Sample tubes of 13 to 16 mm must not rattle in the 16.6 mm holes of a turning carrier. There are thirty holes on a 108 mm radius in its top plate, and this one part, lying against the plate's underside, has to press every tube against the outer side of its hole. A slot 6 mm wide, which shows the tube's barcode, opens that side in the middle, so the tubes rest on the slot's two edges. Below the plate, the carrier's inner wall begins at a radius of about 90 mm. Tubes are pushed in and pulled out by hand all day, and the carrier is wiped with cleaner. The yearly number is 600.

Thirty separate springs would take time to fit, so one ring of rubber carries thirty tongues. It is die-cut from 2 mm chloroprene sheet, which stands repeated bending and wiping.

Each tongue ends at a radius of 103.9 mm, which leaves 12.4 mm to the far side of the hole. A 13 mm tube sinks 0.2 mm into the slot, but even it bends the tongue by 0.4 mm, and a 16 mm tube by 3.6 mm; the tongue folds down beside the tube.

The tongues start at 94 mm, 5.7 mm behind the hole's edge. That free length lets 2 mm rubber fold under the plate without being pinched between plate and tube. They taper from 5.9 to 4.7 mm in width, so the bending spreads along them. Inside the roots, a band at least 3 mm wide joins the tongues and gives the surface by which the ring is held.

CAD program (CadQuery, mm):

```python
"""Tube spring. Thirty rubber tongues that fold down, and hold tubes of 13 to 16 against the sockets' outer sides."""

import math
import cadquery as cq


def polar(radius, angle):
    return radius * math.cos(math.radians(angle)), radius * math.sin(math.radians(angle))


SAMPLE_PLACES = 30
SAMPLE_CIRCLE = 108
SOCKET_D = 16.6
TONGUE_T = 2

tip, root = SAMPLE_CIRCLE + SOCKET_D / 2 - 12.4, 94
tongue = ((root, -1.8), (tip, -1.3), (tip, 1.3), (root, 1.8))

ring = (
    cq.Workplane("XY")
    .polyline([polar(r, 360 * k / SAMPLE_PLACES + a) for k in range(SAMPLE_PLACES) for r, a in tongue])
    .close()
    .extrude(-TONGUE_T)
    .faces(">Z")
    .workplane(origin=(0, 0, 0))
    .hole(2 * root - 7)
)

result = ring
```
